A 19.5 kg battery stands in a shallow tray on the floor plate of a mobile robot. Something has to hold it down, also when the robot is tipped over for transport, and come off easily when the battery is changed. That is your part; we need 300 a year.

Take zero at the battery's middle, on the floor plate's top. The battery is 210 mm long in x and 310 wide in y, and its top is at 141 mm. The tray's walls reach x = ±109. M5 threads wait in the plate at x = ±125, y = 0. On one side, a plug well opens in the battery's top from 22 mm off the middle. A 6 mm foam pad, 180 mm long, goes between and wants 2 mm of squeeze. The cover above is at 164 mm.

The battery must be clamped across its short way with only two screws to undo. A strip of 3 mm S235, laser-cut, folded to a hat and zinc plated, does it in one piece.

The inside height is 141 + 6 − 2 = 145 mm, so tightening the feet squeezes the pad by the right amount. The legs are 220 mm apart inside and pass the tray with 1 mm to spare on each side. The strip is 40 mm wide, which keeps it 2 mm clear of the plug well.

Upside down, the battery pushes 191 N through the pad. The top then bends with 95.5 · (111.5 − 45) = 6,350 N·mm, or 106 MPa in a 40 x 3 mm section, under half the steel's yield. The feet reach x = ±132 and have 5.5 mm holes, clear of the folds so that the screw heads sit flat.

The model, in CadQuery:

```python
"""Battery strap."""

import cadquery as cq

CLEARANCE = 25
PLATE = 5
FLOOR = CLEARANCE + PLATE
BATTERY = (210, 310, 134)
SHEET = 3
TRAY_PLAY = 1
MAT_T = 4
BATTERY_Z = FLOOR + SHEET + MAT_T
STRAP_W = 40
STRAP_FOOT = 22
STRAP_HOLE = 15
STRAP_PAD_T = 6
STRAP_SQUEEZE = 2
STRAP_INSIDE = BATTERY[0] + 2 * (TRAY_PLAY + SHEET) + 2
STRAP_H = BATTERY_Z + BATTERY[2] + STRAP_PAD_T - STRAP_SQUEEZE - FLOOR
CLEAR = {3: 3.4, 4: 4.5, 5: 5.5, 6: 6.6, 8: 9, 10: 11}
SIDES = (1, -1)


def bends(*corners):
    """A filter for the edges across the strap at the given corners (x, z) of its section, on both sides."""
    return lambda e: (round(abs(e.Center().x), 3), round(e.Center().z, 3)) in corners


STRAP_HOLES = [(s * (STRAP_INSIDE / 2 + STRAP_HOLE), 0) for s in SIDES]

inner, end, top = STRAP_INSIDE / 2, STRAP_INSIDE / 2 + STRAP_FOOT, STRAP_H + SHEET
outer = inner + SHEET

strap = (
    cq.Workplane("XZ")
    .polyline([
        (-end, 0), (-inner, 0), (-inner, STRAP_H), (inner, STRAP_H), (inner, 0), (end, 0),
        (end, SHEET), (outer, SHEET), (outer, top), (-outer, top), (-outer, SHEET), (-end, SHEET),
    ])
    .close()
    .extrude(STRAP_W / 2, both=True)
    # bent with an inner radius of one thickness
    .edges("|Y").filter(bends((inner, STRAP_H), (outer, SHEET))).fillet(SHEET)
    .edges("|Y").filter(bends((inner, 0), (outer, top))).fillet(2 * SHEET)
)
holes = cq.Workplane("XY").pushPoints(STRAP_HOLES).circle(CLEAR[5] / 2).extrude(SHEET)

result = strap.cut(holes)
```
